- Trunk of a small indoor walking robot; 50 a year.
- Datum: table under its middle; x left, y rear, z up, mm.
- Four servos, 22.2 × 11.8 × 27.4, cases rearward of their shafts; tabs 32 long, 2.5 thick, 8.9 behind the tip, holes 28 apart. Hip shafts point down, tips (±15, −6, 44.5); shoulder shafts outward, tips (±48.6, −2, 67).
- Legs turn below z 44, arms beyond x ±48.
- Upright card 51.6 wide, 1.6 thick: front y −25.5, foot z 52.5, gripped above z 85. A USB plug, 10 × 7, hangs under it at (0, −21.7), down to z 47. Display 18 square at z 73; buttons (±20.25, −30, 71.8), pushed with 20 N.
- Circuit board: underside z 96.4, holes (±35, −24.6) and (±35, 23.1); two tongues, 6 wide at x ±18, reach forward to y −29.9.
- Half-round eyes, radius 8, centred (±18, 93.7).
- Lid seats at z 101, bringing 100 N.
- Rear: USB plug 10.6 × 8.5 at (−18, 99.4), switch at (18, 100.5).
- Four limb leads enter; plugs need 9 × 4.

One open box can hold all four servos in line with one another, so I print it in PLA, open end up, with 2 mm walls. It is 83 × 62 mm. The lower step is 58 wide, which leaves 54 inside for the 51.6 mm card.

Each hip servo stands with its tabs on two posts, and its gear head passes through a keyhole in the floor. A lean of 100 N pushes these servos upward, about 25 N on each of the four tab screws.

The shoulder servos enter from outside. Each goes in 4.3 mm high so that its lead passes a notch, then drops and slides home into its seat.

A button push divides between the card's upper grip and a fork at its foot: 20 × 13.6 / 32.2 = 8.4 N on the fork, whose rear prong is over 4 mm thick.

The board's corner posts slope underneath and print without support. Grooves in the front and rear walls hold the lid. Floor slots and side holes pass the plugs.

CAD program (CadQuery, mm):

```python
"""Body shell."""

import math
import cadquery as cq

LEFT, RIGHT = 1, -1
SIDES = (LEFT, RIGHT)
FROM_BASE = (True, True, False)
WALL = 2
POCKET_PLAY = 0.3  # a side, round a servo
LEAD_IN = 0.4
PILOT_D = 1.6
PLUG_WAY = (9, 4)  # passage for a servo plug
SERVO_L, SERVO_W, SERVO_H = 22.2, 11.8, 27.4
SERVO_MID = (SERVO_L - SERVO_W) / 2
GEAR_HEAD_D = 11.6
IDLER_D = 5.6
IDLER_X = 6
TAB_SPAN = 32
TAB_T = 2.5
TAB_PITCH = 28
TAB_FRONT = 8.9
TAB_BACK = TAB_FRONT + TAB_T
TAB_HOLES = (SERVO_MID - TAB_PITCH / 2, SERVO_MID + TAB_PITCH / 2)
POCKET_L, POCKET_W, POCKET_SPAN = (size + 2 * POCKET_PLAY for size in (SERVO_L, SERVO_W, TAB_SPAN))
TAB_SCREW = (2, 8)
BODY_W, BODY_R, BODY_BEVEL = 83, 3.5, 3
BODY_D = 62  # depth
STEP_W, STEP_R, STEP_BEVEL = 58, 4.5, 4
BEVEL_INSET = 1.2  # inner bevels are smaller by this, for an even wall
BELLY_Z, STEP_Z, RIM_Z = 45.6, 59.2, 101
FACE_Y = -BODY_D / 2
MATRIX_Z, WINDOW, WINDOW_R, WINDOW_BEVEL = 73, 20, 1.5, 1
EYE_PITCH, EYE_D, EYE_Z, EYE_TOP_Z = 36, 16, 93.7, 96
LENS_PLAY = 0.15
LENS_FLANGE = 1
LENS_REBATE = 0.8
BUTTON_PITCH, BUTTON_Z = 40.5, 71.8
BUTTON_OPENING, BUTTON_BEVEL, BUTTON_REBATE = (8, 7.5), 0.7, 0.5
POST_WALL, POST_H, POST_PILOT_D = 3.5, 10, 2.3  # board posts
SEAT_DEPTH, SEAT_END, SEAT_TOP = 6, 2, 1.5  # shoulder servo seats
SEAT_LIFT = 4.3
LEAD_WAY = (2.2, 4)
GUIDE_X, GUIDE_W, GUIDE_GRIP, GUIDE_BACK, GUIDE_PLAY = 18, 5, 1.4, 4.4, 0.15  # forks for the controller's lower edge
STACK_LIFT = GUIDE_GRIP + 0.2
ARM_LEAD_Y, ARM_LEAD_Z = -11, 80
LEG_LEAD_X, LEG_LEAD_Y = 18, 21
CHARGE_OPENING, SWITCH_OPENING = (12, 9.5), (14, 9.5)  # for a USB micro-B plug's largest body, 10.6 x 8.5, and for a fingertip
LIP_H = 2.4
LIP_PLAY = 0.2
CATCH_W, CATCH_BARB, CATCH_LAND, CATCH_Z, CATCH_HOLD = 18, 0.6, 0.2, 99.7, 60
HIP_X, HIP_Y, HIP_SERVO_Z = 15, -6, 44.5
SHOULDER_SERVO_X, SHOULDER_Y, SHOULDER_Z = 48.6, -2, 67
CARD_H = 42
CARD_T = 1.6
CARD_EDGE = 21.5
CARD_Y = -25.5
CARD_Z = MATRIX_Z + CARD_EDGE - CARD_H
BUTTON = 6
USB_Y = CARD_T + 1.3
ANGLE_PLUG = (10, 7, 4)
ANGLE_OFFSET = 0.9
BOARD_L = 78
BOARD_W = 57
BOARD_T = 1.6
BOARD_Z = 96.4
TONGUE_W = 6
TONGUE_L = 1.3
TONGUE_Y = -29.9
BOARD_FRONT, BOARD_BACK = TONGUE_Y + TONGUE_L, TONGUE_Y + BOARD_W
BOARD_HOLE_INSET = 4
BOARD_HOLES = [(s * (BOARD_L / 2 - BOARD_HOLE_INSET), y) for s in SIDES for y in (BOARD_BACK - BOARD_HOLE_INSET, BOARD_FRONT + BOARD_HOLE_INSET)]
SOCKET_Y = CARD_Y + CARD_T / 2
CHARGE_X, SWITCH_X = -18, 18
CHARGE_Z, SWITCH_Z = BOARD_Z + BOARD_T + 1.4, BOARD_Z + BOARD_T + 2.5
SADDLE, TIE_WAY = (10, 8, 3), (3.4, 1.4)
TIE_Y = -5


def across_y(y, x=0, z=0):
    """Workplane at y with x to the right and z up; it extrudes toward the front."""
    return cq.Workplane("XZ", origin=(x, y, z))


def block(x, y, z):
    """Box between two values on each axis."""
    return cq.Workplane(origin=(sum(x) / 2, sum(y) / 2, sum(z) / 2)).box(*(abs(b - a) for a, b in (x, y, z)))


def rounded(length, width, radius):
    return cq.Sketch().rect(length, width).vertices().fillet(radius).reset()


def tub(length, width, radius, z0, z1, bevel):
    """Round-cornered prism whose lower edge is bevelled."""
    return (
        cq.Workplane(origin=(0, 0, z0))
        .placeSketch(rounded(length, width, radius))
        .extrude(z1 - z0)
        .faces("<Z")
        .edges()
        .chamfer(bevel)
    )


def bore(at, into, d, depth):
    """Hole from a point in the given direction, with a lead-in."""
    at, into = cq.Vector(*at), cq.Vector(*into)
    hole = cq.Workplane(obj=cq.Solid.makeCylinder(d / 2, depth, at, into))
    return hole.union(cq.Workplane(obj=cq.Solid.makeCone(d / 2 + LEAD_IN, d / 2, LEAD_IN, at, into)))


def eye_outline(grow):
    return (
        cq.Sketch()
        .circle(EYE_D / 2 + grow)
        .push([(0, EYE_TOP_Z - EYE_Z + EYE_D / 2)])
        .rect(2 * EYE_D, EYE_D, mode="s")
        .reset()
        .vertices(">Y")
        .fillet(1)
        .reset()
    )


def catch_outline(play):
    """Section of the lid's ridge: a 45 degree flank leads in from the lip's very edge, and a steeper one holds."""
    tip, fall = BODY_D / 2 - WALL + CATCH_BARB, 1 / math.tan(math.radians(CATCH_HOLD))
    top, low = CATCH_Z + CATCH_LAND / 2, CATCH_Z - CATCH_LAND / 2
    rise = low - (RIM_Z - LIP_H)
    return [
        (tip - rise - LEAD_IN, low - rise - play),
        (tip - rise + play, low - rise - play),
        (tip + play, low - play),
        (tip + play, top - play * fall),
        (tip - rise - LEAD_IN, top + (rise + LEAD_IN) * fall),
    ]


room_w, room_d = BODY_W - 2 * WALL, BODY_D - 2 * WALL
floor_z, ledge_z = BELLY_Z + WALL, STEP_Z + WALL
shell = (
    tub(BODY_W, BODY_D, BODY_R, STEP_Z, RIM_Z, BODY_BEVEL)
    .union(tub(STEP_W, BODY_D, STEP_R, BELLY_Z, STEP_Z + BODY_BEVEL, STEP_BEVEL))
    .cut(tub(room_w, room_d, 2, ledge_z, RIM_Z, BODY_BEVEL - BEVEL_INSET))
    .cut(tub(STEP_W - 2 * WALL, room_d, 3, floor_z, ledge_z + WALL, STEP_BEVEL - BEVEL_INSET))
)

shell = shell.newObject(shell.faces(">Z").val().innerWires()[0].Edges()).chamfer(LEAD_IN)

# Face: bevelled matrix window and button openings; a fingertip goes 1.6 into an opening, and its button ends 1 behind the face
shell = shell.cut(
    across_y(FACE_Y, z=BUTTON_Z)
    .pushPoints([(side * BUTTON_PITCH / 2, 0) for side in SIDES])
    .placeSketch(rounded(*BUTTON_OPENING, 0.8))
    .extrude(-WALL)
)
buttons = shell.faces("<Y").val().innerWires()
shell = shell.newObject([edge for opening in buttons for edge in opening.Edges()]).chamfer(BUTTON_BEVEL)
shell = shell.cut(across_y(FACE_Y, z=MATRIX_Z).placeSketch(rounded(WINDOW, WINDOW, WINDOW_R)).extrude(-WALL))
window = max(shell.faces("<Y").val().innerWires(), key=lambda wire: wire.Length())
shell = shell.newObject(window.Edges()).chamfer(WINDOW_BEVEL)

for side in SIDES:
    x, back_y = side * EYE_PITCH / 2, FACE_Y + WALL
    shell = shell.cut(across_y(back_y, x, EYE_Z).placeSketch(eye_outline(0)).extrude(WALL))
    # Behind the face: a rebate for the lens, a pocket for the board's tongue, and room for the button to drop into place
    shell = shell.cut(across_y(back_y, x, EYE_Z).placeSketch(eye_outline(LENS_FLANGE + LENS_PLAY)).extrude(LENS_REBATE))
    half = TONGUE_W / 2 + 2 * POCKET_PLAY
    shell = shell.cut(block((x - half, x + half), (TONGUE_Y - LIP_PLAY, back_y), (EYE_TOP_Z, BOARD_Z + BOARD_T + STACK_LIFT + LIP_PLAY)))
    x, half = side * BUTTON_PITCH / 2, BUTTON / 2 + POCKET_PLAY
    shell = shell.cut(block((x - half, x + half), (back_y - BUTTON_REBATE, back_y), (BUTTON_Z, BUTTON_Z + half + STACK_LIFT)))

for side in SIDES:
    # Hip servo: two posts for its tabs, a keyhole for its gear head, a slot for the ankle lead
    x, y, seat_z = side * HIP_X, HIP_Y + SERVO_MID, HIP_SERVO_Z + TAB_FRONT
    seat = cq.Workplane(origin=(x, y, floor_z))
    shell = shell.union(seat.box(SERVO_W - 2, TAB_SPAN + 1, seat_z - floor_z, centered=FROM_BASE))
    shell = shell.cut(seat.box(POCKET_W, POCKET_L, seat_z - floor_z, centered=FROM_BASE, combine=False))
    shell = shell.cut(
        cq.Workplane(origin=(x, HIP_Y, BELLY_Z))
        .circle(GEAR_HEAD_D / 2 + POCKET_PLAY)
        .extrude(WALL)
        .pushPoints([(0, IDLER_X)])
        .circle(IDLER_D / 2 + POCKET_PLAY)
        .extrude(WALL)
    )
    for hole in TAB_HOLES:
        shell = shell.cut(bore((x, HIP_Y + hole, seat_z), (0, 0, -1), PILOT_D, TAB_SCREW[1] - 1))
    shell = shell.cut(
        cq.Workplane(origin=(side * LEG_LEAD_X, LEG_LEAD_Y, BELLY_Z))
        .placeSketch(rounded(PLUG_WAY[0] + 1, PLUG_WAY[1] + 1, 1.5))
        .extrude(WALL)
    )

    # Shoulder servo: it goes in through the wall, and its tabs sink into a seat
    y, seat_x = SHOULDER_Y + SERVO_MID, SHOULDER_SERVO_X - TAB_BACK
    low, high = SHOULDER_Z - POCKET_W / 2, SHOULDER_Z + POCKET_W / 2
    ends = (y - POCKET_SPAN / 2, y + POCKET_SPAN / 2)
    shell = (
        shell.union(block((side * (seat_x - SEAT_DEPTH), side * room_w / 2), (ends[0] - SEAT_END, ends[1] + SEAT_END), (ledge_z, high + SEAT_TOP)))
        .cut(block((side * seat_x, side * BODY_W / 2), ends, (low, high)))
        .cut(block((side * seat_x, side * room_w / 2), ends, (high, high + SEAT_TOP)))
        .cut(block((side * (SHOULDER_SERVO_X - SERVO_H), side * seat_x), (y - POCKET_L / 2, y + POCKET_L / 2), (low, high + SEAT_TOP)))
    )
    for hole in TAB_HOLES:
        shell = shell.cut(bore((side * seat_x, SHOULDER_Y + hole, SHOULDER_Z), (-side, 0, 0), PILOT_D, SEAT_DEPTH))
    # Its lead passes through a notch above the front screw's hole, with the servo raised in a taller window
    notch_y, notch_z = y - POCKET_L / 2 - LEAD_WAY[0], SHOULDER_Z + SEAT_LIFT - LEAD_WAY[1] / 2
    shell = shell.cut(block((side * (seat_x - SEAT_DEPTH), side * BODY_W / 2), (notch_y, y + POCKET_L / 2), (notch_z, high + SEAT_LIFT)))
    shell = shell.cut(
        cq.Workplane("YZ", origin=(side * room_w / 2, ARM_LEAD_Y, ARM_LEAD_Z - WALL / 2))
        .placeSketch(rounded(PLUG_WAY[0], PLUG_WAY[1] + WALL, 1))
        .extrude(side * WALL)
    )

    # Fork that steadies the controller against a push on its buttons
    x = (side * (GUIDE_X - GUIDE_W / 2), side * (GUIDE_X + GUIDE_W / 2))
    slot = CARD_T + 2 * GUIDE_PLAY
    shell = (
        shell.union(block(x, (FACE_Y + WALL, CARD_Y + CARD_T + GUIDE_BACK), (floor_z, CARD_Z + GUIDE_GRIP)))
        .cut(block(x, (SOCKET_Y - slot / 2, SOCKET_Y + slot / 2), (CARD_Z - POCKET_PLAY, CARD_Z - POCKET_PLAY + POST_H)))
        .cut(
            cq.Workplane("YZ", origin=(x[0], SOCKET_Y, CARD_Z + GUIDE_GRIP))
            .polygon(4, slot + 2 * LEAD_IN)
            .extrude(side * GUIDE_W)
        )
    )

# Corner posts under the servo board, sloped so that they print without support
for x, y in BOARD_HOLES:
    side, end = (1 if value > 0 else -1 for value in (x, y))
    wall_x, inner_x = side * room_w / 2, x - side * POST_WALL
    shell = shell.union(
        across_y(end * room_d / 2)
        .polyline([(wall_x, BOARD_Z), (inner_x, BOARD_Z), (inner_x, BOARD_Z - POST_H), (wall_x, BOARD_Z - POST_H - abs(wall_x - inner_x))])
        .close()
        .extrude(end * (room_d / 2 + POST_WALL) - y)
    )

# Grooves for the lid's ridges
groove = cq.Workplane("YZ").polyline(catch_outline(LIP_PLAY)).close().extrude(CATCH_W / 2 + 1, both=True)
shell = shell.cut(groove).cut(groove.mirror("XZ"))

# Saddle for the cable tie
saddle = cq.Workplane(origin=(0, TIE_Y, floor_z))
shell = shell.union(saddle.box(*SADDLE, centered=FROM_BASE))
shell = shell.cut(saddle.box(SADDLE[0], *TIE_WAY, centered=FROM_BASE, combine=False))

for x, y in BOARD_HOLES:
    shell = shell.cut(bore((x, y, BOARD_Z), (0, 0, -1), POST_PILOT_D, POST_H - 1))
# Openings in the rear wall for the USB plug and the switch
for x, z, size in ((CHARGE_X, CHARGE_Z, CHARGE_OPENING), (SWITCH_X, SWITCH_Z, SWITCH_OPENING)):
    shell = shell.cut(across_y(BODY_D / 2, x, z).placeSketch(rounded(*size, 1.5)).extrude(WALL))
# Hollow in the floor under the controller's angled USB plug
shell = shell.cut(
    cq.Workplane(origin=(0, CARD_Y + USB_Y + ANGLE_OFFSET, floor_z))
    .placeSketch(rounded(ANGLE_PLUG[0] + 1, ANGLE_PLUG[1] + 1, 0.5))
    .extrude(-WALL / 2)
)

result = shell
```
